Inside a mini servo, one piece must locate motor, gear pin and angle sensor on a line, with centres 5.5 ± 0.03. Datum: centre of the servo's base, z up, mm.

- Housing: recess 22.8 × 9.8 from z = 15.0 to 16.2, round Ø2.4 bosses at (±10.6, ±4.1); cavity below 22.2 × 9.2, narrowing 0.6° a side. The cover's inner walls are at y = ±4.6.
- Motor, x = −5.5: Ø10, 8 across flats, face at z = 15.0, boss Ø4 × 0.95, locating hole Ø1.1 × 0.95 at x = −8.9.
- Pin, x = 0: Ø0.9, foot at z = 15.1. It carries a gear, Ø9.4 from z = 16.35, that rests at z = 16.5 in a Ø4.8 well in its underside.
- Sensor, x = 5.5: Ø8.6, 7.4 across flats, 3.3 high, top at z = 15.0, with a bush Ø3.2 × 0.4 on it. Its Ø1.4 shaft takes 23 N sideways; a gear round it, from z = 17.35, rests at z = 17.6 in a Ø6.6 well.
- Close the +x wall's slot, 4.54 wide at z = 6.9, 4.83 at z = 15.3 and flared to 5.43 at z = 15.6, down to z = 6.9. There, pinch the cable's rubber boot, 2.4 high on a sill at z = 4.8, by 0.3.
- 200,000 a year.

Centres within 0.03 mm call for all three shaft seats in one piece, formed by one half of the mould. The carrier is injection moulded in PA6 round a deck 1.2 mm thick that fills the recess with 0.075 mm a side.

The motor's boss presses into a 3.95 mm hole, two jaws grip the ends of its can, and a 1 mm peg stops it turning. The sensor presses up into a flat-sided pocket with a wall of about 0.8 mm.

The sensor's shaft runs in a 1.44 mm bore, about 1.8 mm long, so its own bush is spared the side load. The boss round that bore is cut open toward the pin, because the 9.4 mm gear passes 0.1 mm from the shaft. The pin presses into a blind seat in the deck and its 2.4 mm boss.

A tapered tongue fills the wall slot, up to its flare, with 0.15 mm of play. Two guides, 2.4 mm high, line up the cover as it comes down.

The model, in CadQuery:

```python
"""Carrier. The gear deck: it holds motor, pin and potentiometer, bears the potentiometer's shaft, and lines up the two case halves"""

import math
import cadquery as cq

LENGTH, WIDTH = 24, 11
SEAM_Z = 15.6
DRAFT = 0.6
WALL = 0.9
LIP, REBATE = 0.6, 0.6  # the wall left at the seam, and the depth of the carrier's rebate in each half
EDGE_R = 0.1
SCREW_X, SCREW_Y = 10.6, 4.1
BOSS_D = 2.4
SCREWS = [(sx * SCREW_X, sy * SCREW_Y) for sx in (-1, 1) for sy in (-1, 1)]
CENTRES = 5.5
PIN_X = 0
OUTPUT_X = PIN_X + CENTRES
MOTOR_X = PIN_X - CENTRES
PIN_D = 0.9
PIN_Z = 15.1
BORE_PLAY, NEST_PLAY = 0.04, 0.15  # on the diameter; running bores are cored by ground pins and gauged to 0.01
PIN_GRIP = 0.03
SEAT_GRIP = 0.1
BOSS_GRIP = 0.05
FILM = 0.05
LEAD_IN = 0.3
BREAK = 0.15
GEAR_Z = (16.35, 17.35, 18.7)
WELL_H = (0.2, 0.3, 0.8)
WHEEL_ROOM_D = 9.7
DECK_Z, DECK_TOP = SEAM_Z - REBATE, SEAM_Z + REBATE
POCKET_T, JAW_W, TIE_W = 0.75, 4.6, 0.8
PIN_BOSS_D, SHAFT_BOSS_D, SHAFT_BOSS_GAP, BUSH_ROOM = 2.4, 4, 1.2, 0.5
GUIDE_X, GUIDE_W, GUIDE_T, GUIDE_H = -7, 2.4, 0.9, 2.4
PEG_X, PEG_D, PEG_H = -3.4, 1, 0.8
MOTOR_D = 10
CAN_R = 0.4
MOTOR_BOSS_D = 4
POT_D = 8.6
POT_FLATS = 7.4
POT_H = 3.3
POT_SHAFT_D = 1.4
POT_BUSH_D = 3.2
POT_Z = DECK_Z - POT_H
LEAD_Z = 5.85
NECK_W = 4.5
NECK_H = 2.4
NECK_SQUEEZE = 0.3
SLOT_H, SLOT_DRAFT = NECK_H - NECK_SQUEEZE, 1


def flatted(diameter, flats):
    """A round with two flats that face along y."""
    r, y = diameter / 2, flats / 2
    x = math.sqrt(r**2 - y**2)
    return (
        cq.Sketch()
        .segment((-x, -y), (x, -y))
        .arc((x, -y), (r, 0), (x, y))
        .segment((x, y), (-x, y))
        .arc((-x, y), (-r, 0), (-x, -y))
        .assemble()
    )


def inside(wall, boss_d):
    """The room within a wall of that thickness, between the four screw bosses."""
    return (
        cq.Sketch()
        .rect(LENGTH - 2 * wall, WIDTH - 2 * wall)
        .push(SCREWS)
        .circle(boss_d / 2, mode="s")
    )


def cylinder(x, z, radius, height):
    """A cylinder that stands at height z."""
    return cq.Workplane(origin=(x, 0, z)).circle(radius).extrude(height)


def cone(x, z, bottom_r, top_r, height):
    """A cone that stands at height z."""
    return cq.Workplane(obj=cq.Solid.makeCone(bottom_r, top_r, height, cq.Vector(x, 0, z), cq.Vector(0, 0, 1)))


def slot_width(z):
    """The lead slot in the case's end wall opens toward the seam."""
    return NECK_W + 2 * (z - LEAD_Z) * math.tan(math.radians(SLOT_DRAFT))


def tongue_size(z):
    """Thickness and width of the tongue at height z."""
    return WALL + EDGE_R - 2 * (SEAM_Z - z) * math.tan(math.radians(DRAFT)), slot_width(z) - NEST_PLAY


pin_thrust, shaft_thrust = (GEAR_Z[k] + WELL_H[k] - FILM for k in (0, 1))
pin_seat, shaft_bore = (PIN_D - PIN_GRIP) / 2, (POT_SHAFT_D + BORE_PLAY) / 2

# Under the deck: the potentiometer's pocket, whose chamfer leads the carrier into the case, two jaws round the motor's ends, and a tie to the tongue
pot_plane = cq.Workplane(origin=(OUTPUT_X, 0, POT_Z))
pocket = (
    pot_plane.placeSketch(flatted(POT_D + 2 * POCKET_T, POT_FLATS + 2 * POCKET_T))
    .extrude(POT_H)
    .edges("<Z")
    .chamfer(LEAD_IN)
)
jaws = cq.Workplane(origin=(WALL + NEST_PLAY - LENGTH / 2, 0, POT_Z)).box(
    LENGTH / 2 + CENTRES / 2, JAW_W, POT_H, centered=(False, True, False)
)
tie = cq.Workplane(origin=(LENGTH / 2 - WALL - POCKET_T / 2, 0, POT_Z)).box(
    2 * POCKET_T, TIE_W, POT_H, centered=(True, True, False)
)
motor = cylinder(MOTOR_X, POT_Z, (MOTOR_D - SEAT_GRIP) / 2, POT_H).faces(">Z").edges().fillet(CAN_R - SEAT_GRIP / 2)
carrier = (
    pocket.union(jaws)
    .union(tie)
    .cut(motor)
    .cut(cone(MOTOR_X, POT_Z, MOTOR_D / 2 + BREAK, (MOTOR_D - SEAT_GRIP) / 2, LEAD_IN + BREAK))
)

# The potentiometer is pressed in from below, up to the deck; its flats key it
carrier = carrier.cut(
    pot_plane.placeSketch(flatted(POT_D - SEAT_GRIP, POT_FLATS - SEAT_GRIP)).extrude(POT_H)
).cut(
    pot_plane.placeSketch(flatted(POT_D + BREAK, POT_FLATS + BREAK)).extrude(LEAD_IN, taper=30)
)
deck = (
    cq.Workplane(origin=(0, 0, DECK_Z))
    .placeSketch(inside(LIP + NEST_PLAY / 2, BOSS_D + NEST_PLAY))
    .extrude(2 * REBATE)
)
carrier = carrier.union(deck)

# The tongue closes the lead slot and pinches the boot
tongue_z = LEAD_Z + SLOT_H / 2
tongue = (
    cq.Workplane(origin=(LENGTH / 2 - (WALL + EDGE_R) / 2, 0, tongue_z))
    .rect(*tongue_size(tongue_z))
    .workplane(offset=SEAM_Z - tongue_z)
    .rect(*tongue_size(SEAM_Z))
    .loft()
)
carrier = carrier.union(tongue)

# Thrust boss of the first gear, and seat of the gear pin
carrier = (
    carrier.union(cylinder(PIN_X, DECK_TOP, PIN_BOSS_D / 2, pin_thrust - DECK_TOP))
    .cut(cylinder(PIN_X, PIN_Z, pin_seat, pin_thrust - PIN_Z))
    .cut(cone(PIN_X, pin_thrust - LEAD_IN, pin_seat, pin_seat + LEAD_IN, LEAD_IN))
)

# Thrust boss of the second gear and bearing of the potentiometer's shaft; it is cut back where the first gear passes
shaft_boss_h = shaft_thrust - DECK_TOP
shaft_boss = (
    cylinder(OUTPUT_X, DECK_TOP, SHAFT_BOSS_D / 2, shaft_boss_h)
    .cut(cylinder(PIN_X, DECK_TOP, WHEEL_ROOM_D / 2, shaft_boss_h))
    .cut(
        cq.Workplane(origin=(OUTPUT_X - SHAFT_BOSS_D, 0, DECK_TOP)).box(
            SHAFT_BOSS_D, SHAFT_BOSS_GAP, shaft_boss_h, centered=(False, True, False)
        )
    )
)
carrier = (
    carrier.union(shaft_boss)
    .cut(cylinder(OUTPUT_X, DECK_Z, shaft_bore, shaft_thrust - DECK_Z))
    .cut(cylinder(OUTPUT_X, DECK_Z, POT_BUSH_D / 2 + NEST_PLAY, BUSH_ROOM))
    .cut(cone(OUTPUT_X, DECK_Z + BUSH_ROOM, shaft_bore + LEAD_IN, shaft_bore, LEAD_IN))
)

# Seat of the motor's bearing boss, and a peg that clocks the motor
peg = (
    cq.Workplane(cq.Plane(origin=(MOTOR_X + PEG_X, 0, DECK_Z), xDir=(1, 0, 0), normal=(0, 0, -1)))
    .circle(PEG_D / 2)
    .extrude(PEG_H, taper=DRAFT)
    .faces("<Z")
    .edges()
    .fillet(LEAD_IN)
)
carrier = (
    carrier.cut(cylinder(MOTOR_X, DECK_Z, (MOTOR_BOSS_D - BOSS_GRIP) / 2, 2 * REBATE))
    .cut(cone(MOTOR_X, DECK_Z, MOTOR_BOSS_D / 2 + BREAK, (MOTOR_BOSS_D - BOSS_GRIP) / 2, BREAK))
    .union(peg)
)

# Two guides turn the cover true before the pin's upper end meets its seat in the cover
y = WIDTH / 2 - WALL - NEST_PLAY / 2
guide = [(y - GUIDE_T, 0), (y, 0), (y, 2 * GUIDE_H / 3), (y - GUIDE_T / 2, GUIDE_H), (y - GUIDE_T, GUIDE_H)]
guides = (
    cq.Workplane("YZ", origin=(GUIDE_X, 0, DECK_TOP))
    .polyline(guide)
    .close()
    .extrude(GUIDE_W / 2, both=True)
    .mirror("XZ", union=True)
)
carrier = carrier.union(guides)

result = carrier
```
